Six arm spars meet in the middle of a drone, each bonded into a block. A main deck ties the blocks together on top. This part ties them together underneath, so that no block can tip.

From the centre, the blocks lie at every 60°, between 105 and 149 mm out, and are 40 mm wide. Each has four M3 threads underneath, at 113 and 141 mm out and 16.5 mm to either side. All six undersides are level.

A fuel tank slides past 6 mm below the blocks, screw heads included. At full thrust, if the hull gave no help, each block would pull outward on this part with 1.8 kN, all six at once. Weight matters more than looks; 60 a year.

All forces lie in one plane, so a flat sheet does the work. Laser-cut 6061-T6, 1.5 mm thick, leaves room for low screw heads above the tank.

The outline is a star: six tongues, each 44 mm wide, on a ring. The middle is open, 150 mm across, because the pulls balance round the ring and need no material there. Between the arms the ring narrows to about 21 mm. Six equal pulls at 60° put 1.8 kN along it, so 1,800 / (21 × 1.5) = 57 MPa. Bending roughly doubles that, still below half of the yield of about 275 MPa.

Each tongue has an 18 mm slot between its screw rows to save weight. At the inner screws 19 mm of width remain, which gives 63 MPa. The corners are rounded to 5 mm, and 3.4 mm holes take the M3 screws.

The part in FreeCAD (millimetres):

```python
"""Lower deck."""

import math
import FreeCAD as App
import Part
from FreeCAD import Vector

ARM_ANGLES = (0, 60, 120, 180, 240, 300)
SPAR_IN = 105
BLOCK_L = 44
BLOCK_W = 40
BLOCK_SCREW_Y = 16.5
BLOCK_SCREW_IN = 8
DECK_T = 1.5
STAR_BORE, STAR_WAIST = 150, 96
BLOCK_SCREWS = [(x, y) for x in (BLOCK_SCREW_IN, BLOCK_L - BLOCK_SCREW_IN) for y in (BLOCK_SCREW_Y, -BLOCK_SCREW_Y)]


def about(angle, r, side=0.0):
    """x and y of a place r along the arm at that angle and beside it."""
    a = math.radians(angle)
    return r * math.cos(a) - side * math.sin(a), r * math.sin(a) + side * math.cos(a)


def slot(x, length, width):
    """A slot cutter along x, centred at x on the x axis."""
    r = width / 2
    x0, x1 = x - length / 2 + r, x + length / 2 - r
    outline = Part.Wire([
        Part.LineSegment(Vector(x0, -r, 0), Vector(x1, -r, 0)).toShape(),
        Part.Arc(Vector(x1, -r, 0), Vector(x1 + r, 0, 0), Vector(x1, r, 0)).toShape(),
        Part.LineSegment(Vector(x1, r, 0), Vector(x0, r, 0)).toShape(),
        Part.Arc(Vector(x0, r, 0), Vector(x0 - r, 0, 0), Vector(x0, -r, 0)).toShape(),
    ])
    return Part.Face(outline).extrude(Vector(0, 0, DECK_T))


SPAR_SCREWS = [about(a, SPAR_IN + x, y) for a in ARM_ANGLES for x, y in BLOCK_SCREWS]

tip, half = SPAR_IN + BLOCK_L, BLOCK_W / 2 + 2
plan = [Vector(*p, 0) for a in ARM_ANGLES for p in (about(a, tip, -half), about(a, tip, half), about(a, SPAR_IN, half), about(a + 30, STAR_WAIST), about(a + 60, SPAR_IN, -half))]
deck = Part.Face(Part.makePolygon(plan + plan[:1])).extrude(Vector(0, 0, DECK_T))
deck = deck.makeFillet(5, [e for e in deck.Edges if e.BoundBox.ZLength > DECK_T / 2])

cutters = [Part.makeCylinder(STAR_BORE / 2, DECK_T)]
arm_slot = slot(SPAR_IN + BLOCK_L / 2 - 6, BLOCK_L - 4, 18)
cutters += [arm_slot.rotated(Vector(0, 0, 0), Vector(0, 0, 1), a) for a in ARM_ANGLES]
cutters += [Part.makeCylinder(1.7, DECK_T, Vector(x, y, 0)) for x, y in SPAR_SCREWS]

result = deck.cut(cutters)
Part.show(result)
```
